The user reads a suction line's flow from the height of a ball in this upright tube. Depths run from its upper end.

- Range: 20 to 140 L/h of water, in litres and US gallons, within 5%.
- Float: 6 mm alumina ball, 3.9 g/cm³.
- Cap above: M17 x 1.5 female thread, mouth to stop at 10.1 mm depth, floor 1.6 mm above the tube's end. A 15 mm rubber washer, 2 mm thick, is clamped between.
- Float stop: a loose sleeve, 10.4 mm across at its foot and 10.64 mm at its top, 12.9 mm tall, which needs support at 13 mm depth. Its bar stops the ball's top there.
- Hose below: 6.35 mm bore, 9.53 mm outside, with a 6.5 mm clamp.
- Grains up to 0.25 mm pass through.
- Liquids: hypochlorite, ammonia, fertiliser; vacuum up to 0.9 bar.
- 20,000 a year.

Clear rigid PVC lets the ball be seen and bears hypochlorite and ammonia. The bore widens from 6.8 to 11.4 mm over an 86 mm stroke. Free area times the ball's sinking speed and a wall factor gives 7.6 mm² × 736 mm/s × 0.78 × 0.0036 = 16 L/h at the bottom and 67.3 mm² × 736 mm/s × 0.93 × 0.0036 = 166 L/h at the top; 0.0036 turns mm³/s into L/h. The taper also serves as draft for the polished core, but gives the rails' sides none: parallel over 101 mm, they would scuff on the core. So the rails widen from 1 mm at the top to 1.5 mm at the foot, 0.14° a side. This takes up to 3% off the flow at a given height, which the ticks allow for.

Three rails, 1 to 1.5 mm wide, guide the ball with at least 0.3 mm around it, so grains pass. Steps at their foot carry it at rest while liquid flows between them. Their upper ends, at 13 mm, support the float stop.

Two wings, 28 mm across and 97 mm long, carry the ticks, gallons on one side and litres on the other. Bare ticks would tell neither value nor unit, so each has its figure above it, 2.5 mm high, and below the lowest ones stand GPH and LPH, US gallons and litres an hour. Their straight strokes are 0.4 mm wide and as deep as the ticks; three signs take 4.9 mm of the wing's width. A split mould forms ticks, figures and neck thread. Wall formulas differ by up to 10%, so ticks and figures are cut in the steel together, after a run with water. Sunk in the part, they stand proud in the steel: its face over the wings is left 0.3 mm high for that run, then cut back around them.

The model, in CadQuery:

```python
"""Meter body."""

import cadquery as cq
from math import pi, sqrt, tan

PLAY = 0.25
GRIT_GAP = 0.3  # round the float, wider than the 0.25 mm grains
THREAD_D, PITCH, CREST, ROOT, NECK_TURNS = 15.98, 1.5, 0.26, 0.28, 6  # M17 x 1.5 - 6g under the cap
GROOVE_RIM = 0.41  # pitches; past every crest, and short of the sharp vee
BARB_D, BARB_CREST, BARB_TIP, BARB_BORE, RIDGE_L = 7.0, 7.8, 6.2, 4.0, 4.0
METER_BARB_L = 17.0
NECK_D, SHOULDER_D, SHOULDER_T = 16.0, 20.0, 1.6
CAP_POCKET = 11.7
NOSE_D = 15.0
NOSE_L = 1.5
WASHER_T = 2.0
WASHER_SQUEEZE = 0.4
NECK_IN = CAP_POCKET - WASHER_T + WASHER_SQUEEZE
METER_L, WING_TOP, WING_FOOT, WING_W, WING_T = 117.0, 14.0, 111.0, 28.0, 2.5
METER_WALL, FOOT_D, FOOT_TOP, PAD_H, PAD_OUT = 1.7, 13.5, 107.0, 8.0, 1.2
FLOAT_D, FLOAT_REST, FLOAT_STROKE, TAPER_LOW, TAPER_HIGH = 6.0, 102.0, 86.0, 6.8, 11.4
RAIL_T, RAIL_FOOT_T = 1.0, 1.5  # at the top and at the foot; the difference is the sides' draft
RAILS = 3
RAIL_TOP = FLOAT_REST - FLOAT_STROKE - FLOAT_D / 2
RAIL_FOOT = METER_L - 3
FLOAT_DENSITY, FLOAT_DRAG = 3.9, 0.42  # alumina; a sphere at Reynolds numbers of some thousands
SINK_SPEED = sqrt(4 / 3 * 9810 * FLOAT_D * (FLOAT_DENSITY - 1) / FLOAT_DRAG)  # mm/s in open water
TICK_L, TICK_W, TICK_DEPTH = 4.0, 0.7, 0.3
GALLON_TICKS, LITRE_TICKS = range(5, 41, 5), range(20, 141, 20)  # an hour
FIGURE_W, FIGURE_H, FIGURE_PITCH, STROKE = 1.3, 2.5, 1.8, 0.4
FIGURE_RISE = 2.2  # from the middle of a tick to the middle of its figure
POST_X, BAR_Z = (FIGURE_W - STROKE) / 2, (FIGURE_H - STROKE) / 2
# Strokes of the figures and units: centre, width and height; a to f run clockwise from the top, g crosses the middle
STROKES = {
    "a": (0, BAR_Z, FIGURE_W, STROKE),
    "b": (POST_X, BAR_Z / 2, STROKE, BAR_Z + STROKE),
    "c": (POST_X, -BAR_Z / 2, STROKE, BAR_Z + STROKE),
    "d": (0, -BAR_Z, FIGURE_W, STROKE),
    "e": (-POST_X, -BAR_Z / 2, STROKE, BAR_Z + STROKE),
    "f": (-POST_X, BAR_Z / 2, STROKE, BAR_Z + STROKE),
    "g": (0, 0, FIGURE_W, STROKE),
}
SIGNS = {"0": "abcdef", "1": "bc", "2": "abdeg", "3": "abcdg", "4": "bcfg", "5": "acdfg", "6": "acdefg", "8": "abcdefg",
         "G": "acdef", "H": "bcefg", "L": "def", "P": "abefg"}


def revolved(points):
    """Revolves (radius, z) points about Z."""
    return cq.Workplane("XZ").polyline(points).close().revolve(360, (0, 0, 0), (0, 1, 0))


def barb(root, length, ridges=2):
    """Outline of a hose barb, from its root to the axis at its tip."""
    points = [(BARB_CREST / 2, root)]
    for k in range(ridges, 0, -1):
        back = root - (length - k * RIDGE_L)
        points += [(BARB_D / 2, back), (BARB_CREST / 2, back)]
    return points + [(BARB_TIP / 2, root - length), (0, root - length)]


def thread_r(rise):
    """The thread's radius, so many pitches outside its pitch line."""
    return THREAD_D / 2 + rise * PITCH


def groove(turns):
    """The thread's groove, counted along +z from the male's tip."""
    helix = cq.Wire.assembleEdges(
        [
            cq.Wire.makeHelix(PITCH, PITCH, thread_r(0), center=cq.Vector(0, 0, k * PITCH)).Edges()[0]
            for k in range(turns)
        ]
    )
    corners = (ROOT, -1), (ROOT, 1), (-GROOVE_RIM, 1), (-GROOVE_RIM, -1)
    return (
        cq.Workplane("XZ")
        .polyline([(thread_r(-h), side * PITCH * (0.25 - h * tan(pi / 6))) for h, side in corners])
        .close()
        .sweep(cq.Workplane(obj=helix), isFrenet=True)
        .rotate((0, 0, 0), (0, 0, 1), 90)  # a male groove ends on the line of its mould's pull
    )


def neck():
    """Outline of a cap's neck: nose, thread, and the shoulder that sets the washer's squeeze"""
    nose, crest, shoulder = NOSE_D / 2, thread_r(CREST), SHOULDER_D / 2
    points = [(0, 0), (nose, 0), (nose, NOSE_L), (crest, NOSE_L + 0.8), (crest, NECK_IN - 0.4), (crest + 0.4, NECK_IN),
              (shoulder, NECK_IN), (shoulder, NECK_IN + SHOULDER_T - 0.6), (NECK_D / 2, NECK_IN + SHOULDER_T)]
    return [(r, -z) for r, z in points]


def flow(height):
    """Litres of water an hour that hold the float at this height: its drag, with Newton's wall factor, equals its weight in water."""
    bore = TAPER_LOW + (TAPER_HIGH - TAPER_LOW) * height / FLOAT_STROKE
    rail = (bore - FLOAT_D) / 2 - GRIT_GAP - PLAY * height / FLOAT_STROKE
    rail_t = RAIL_T + (RAIL_FOOT_T - RAIL_T) * (FLOAT_REST - height - RAIL_TOP) / (RAIL_FOOT - RAIL_TOP)
    gap = pi / 4 * (bore**2 - FLOAT_D**2) - RAILS * rail_t * rail
    return gap * SINK_SPEED * sqrt(1 - (FLOAT_D / bore) ** 2 / 2) * 3600 / 1e6


def float_height(litres):
    return min((k / 10 for k in range(int(10 * FLOAT_STROKE))), key=lambda height: abs(flow(height) - litres))


high, tip = FLOAT_REST - FLOAT_STROKE, -METER_L - METER_BARB_L
meter = revolved([*neck(), (TAPER_HIGH / 2 + METER_WALL, -high), (TAPER_LOW / 2 + METER_WALL, -FLOAT_REST),
                  (TAPER_LOW / 2 + METER_WALL, -FOOT_TOP + 2), (FOOT_D / 2, -FOOT_TOP), (FOOT_D / 2, -METER_L + 0.6),
                  (FOOT_D / 2 - 0.6, -METER_L), *barb(-METER_L, METER_BARB_L)])

# Scale wings, with the gate pad on the left one
pad = cq.Workplane("XY").box(2 * PAD_OUT, WING_T, PAD_H).translate((-WING_W / 2, 0, 0))
wings = (
    cq.Workplane("XY")
    .box(WING_W, WING_T, WING_FOOT - WING_TOP)
    .edges("|Y")
    .fillet(1)
    .union(pad)
    .translate((0, 0, -(WING_TOP + WING_FOOT) / 2))
)
x = WING_W / 2 - 1 - TICK_L / 2
ticks = (
    cq.Workplane("XZ", origin=(0, -WING_T / 2, 0))
    .pushPoints([(x, float_height(3.785 * g) - FLOAT_REST) for g in GALLON_TICKS]
                + [(-x, float_height(q) - FLOAT_REST) for q in LITRE_TICKS])
    .rect(TICK_L, TICK_W)
    .extrude(-TICK_DEPTH)
)
meter = meter.union(wings).cut(ticks)

# Figures above the ticks, and the units below the lowest; each kind of stroke is cut in one go
figures = (
    [(str(g), x, float_height(3.785 * g) - FLOAT_REST + FIGURE_RISE) for g in GALLON_TICKS]
    + [(str(q), -x, float_height(q) - FLOAT_REST + FIGURE_RISE) for q in LITRE_TICKS]
    + [("GPH", x, float_height(3.785 * GALLON_TICKS[0]) - FLOAT_REST - FIGURE_RISE),
       ("LPH", -x, float_height(LITRE_TICKS[0]) - FLOAT_REST - FIGURE_RISE)]
)
for stroke, (across, up, stroke_w, stroke_h) in STROKES.items():
    places = [
        (middle + (k - (len(text) - 1) / 2) * FIGURE_PITCH + across, z + up)
        for text, middle, z in figures
        for k, sign in enumerate(text)
        if stroke in SIGNS[sign]
    ]
    meter = meter.cut(
        cq.Workplane("XZ", origin=(0, -WING_T / 2, 0))
        .pushPoints(places)
        .rect(stroke_w, stroke_h)
        .extrude(-TICK_DEPTH)
    )

# Tapered bore; its rails guide the float, and their steps carry it at rest
floor, ledge, guide = -RAIL_FOOT, -FLOAT_REST - sqrt(FLOAT_D**2 - BARB_BORE**2) / 2, FLOAT_D / 2 + GRIT_GAP
bore = revolved([(0, 0), (TAPER_HIGH / 2 + 0.14, 0), (TAPER_HIGH / 2, -high), (TAPER_LOW / 2, -FLOAT_REST),
                 (TAPER_LOW / 2 - 0.11, floor), (0, floor)])
rail = (
    cq.Workplane("YZ")
    .polyline([(-RAIL_FOOT_T / 2, floor), (RAIL_FOOT_T / 2, floor), (RAIL_T / 2, -RAIL_TOP), (-RAIL_T / 2, -RAIL_TOP)])
    .close()
    .extrude(FOOT_D / 2)
)
for k in range(RAILS):
    bore = bore.cut(rail.rotate((0, 0, 0), (0, 0, 1), 90 + 360 * k / RAILS))
bore = bore.union(
    revolved([(0, -RAIL_TOP), (guide + PLAY, -RAIL_TOP), (guide, ledge), (BARB_BORE / 2, ledge), (BARB_BORE / 2 - 0.05, floor),
              (BARB_BORE / 2 + 0.13, tip), (0, tip)])
)
meter = meter.cut(bore).cut(groove(NECK_TURNS).rotate((0, 0, 0), (1, 0, 0), 180))

result = meter
```
